For service, the plasma cavity is wound up a column at the rear of the bench. Please design the block under that column. Datum: the lead screw's axis on the deck; x right, y back, z up.

- A 6200 bearing (30 x 9) carries the screw; its upper face is at z 25.
- Two 16 mm guide rods stand at x ±26. Their spigots are 14.02 in diameter and 14 long, with shoulders at z 25.
- The column stands at z 25 on x ±52.5, y -22 to 28. It has M6 threads at x ±46.5, y -12 and 18, and its screws come up through the deck.

The screw is pressed into the fitted bearing against an anvil, which must reach the inner ring from below. The cavity hangs on the screw with up to 300 N. The block stands in dry room air. We build 12 a year.

Screw, rods and column all start from this block, so their seats must agree. I mill it from 6061-T6 bar, 105 x 50 x 25, and bore the bearing's seat and both rod sockets from above in one set-up. That keeps screw and rods parallel.

The seat is 29.985 wide, a light press on the 30 mm ring, and 9 deep. Below it a 25 mm bore passes the anvil and leaves a 2.5 mm shoulder under the outer ring. The head's weight on it gives 300 / (π/4 × (30² − 25²)) = 1.4 MPa, so aluminium is enough.

The sockets are 14 mm wide, which grips the spigots by 0.02. At 15 deep they leave 1 mm under each spigot, so the rods' shoulders meet the top face and set their height. 4 mm of wall remains between seat and sockets. Four 6.6 mm holes pass the column's screws. The block is anodised with the bearing's seat and both sockets plugged: a 10 µm film would narrow each by about 0.01, and raise the grip on the bearing from 0.015 to 0.025 and on the spigots from 0.02 to 0.03.

The part in build123d (millimetres):

```python
"""Column foot."""

from build123d import *

RIGHT = (1, 0, 0)
DOWN = (0, 0, -1)
UP = (0, 0, 1)
CUT = Mode.SUBTRACT


def place(point, out=UP, across=None):
    """A frame with z along out; on an upright face x runs to the right and y up."""
    out = Vector(out).normalized()
    if across is None:
        across = RIGHT if abs(out.Z) > 0.999 else Vector(UP).cross(out)
    return Location(Plane(point, across, out))


def grid(xs, ys, z=0):
    return [(x, y, z) for x in xs for y in ys]


def level(points, z):
    return [(p[0], p[1], z) for p in points]


CLEAR = {3: 3.4, 4: 4.5, 5: 5.5, 6: 6.6, 8: 9}
LEAD_IN = 0.5
BEARING_D = 30
BEARING_W = 9
BEARING_GRIP = 0.015
BEARING_SHOULDER = 25
COLUMN_W = 105
COLUMN_BLOCK = 25
COLUMN_YS = (-22, 28)
COLUMN_WALLS = (-46.5, 46.5)
COLUMN_SCREWS = grid(COLUMN_WALLS, (-12, 18))
COLUMN_RODS = grid((-26, 26), [0])
ROD_SOCKET = 15
ROD_SPIGOT_D = 14


def block(xs, ys, zs, mode=Mode.ADD, r=0):
    """A box between limits; r rounds the edges along z."""
    with BuildSketch(Plane.XY.offset(min(zs))) as plan:
        with Locations((sum(xs) / 2, sum(ys) / 2)):
            if r:
                RectangleRounded(abs(xs[1] - xs[0]), abs(ys[1] - ys[0]), r)
            else:
                Rectangle(abs(xs[1] - xs[0]), abs(ys[1] - ys[0]))
    extrude(plan.sketch, abs(zs[1] - zs[0]), mode=mode)


def rods(d, starts, way, length, mode=Mode.ADD):
    with Locations(*[place(start, way) for start in starts]):
        Cylinder(d / 2, length, align=(Align.CENTER, Align.CENTER, Align.MIN), mode=mode)


def disc(d, zs, mode=Mode.ADD, at=(0, 0)):
    rods(d, [(at[0], at[1], min(zs))], UP, abs(zs[1] - zs[0]), mode)


def drill(d, starts, way, depth):
    rods(d, starts, way, depth, CUT)


def seats(d, starts, way, depth):
    """Bores that fit, each with a lead-in."""
    for start in starts:
        turned([(0, 0), (d / 2 + LEAD_IN, 0), (d / 2, LEAD_IN), (d / 2, depth), (0, depth)], place(start, way), CUT)


def turned(outline, at=Location(), mode=Mode.ADD, arc=360):
    """An outline of (r, z), revolved about the z axis of at."""
    with BuildSketch(Plane(at * Plane.XZ.location)) as half:
        Polygon(*outline, align=None)
    revolve(half.sketch.faces(), Axis(at.position, Plane(at).z_dir), arc, mode=mode)


def column_block():
    block((-COLUMN_W / 2, COLUMN_W / 2), COLUMN_YS, (0, COLUMN_BLOCK), r=2)
    drill(CLEAR[6], COLUMN_SCREWS, UP, COLUMN_BLOCK)


with BuildPart() as piece:
    column_block()
    disc(BEARING_SHOULDER, (0, COLUMN_BLOCK), CUT)
    seats(BEARING_D - BEARING_GRIP, [(0, 0, COLUMN_BLOCK)], DOWN, BEARING_W)
    seats(ROD_SPIGOT_D, level(COLUMN_RODS, COLUMN_BLOCK), DOWN, ROD_SOCKET)

result = piece.part
```
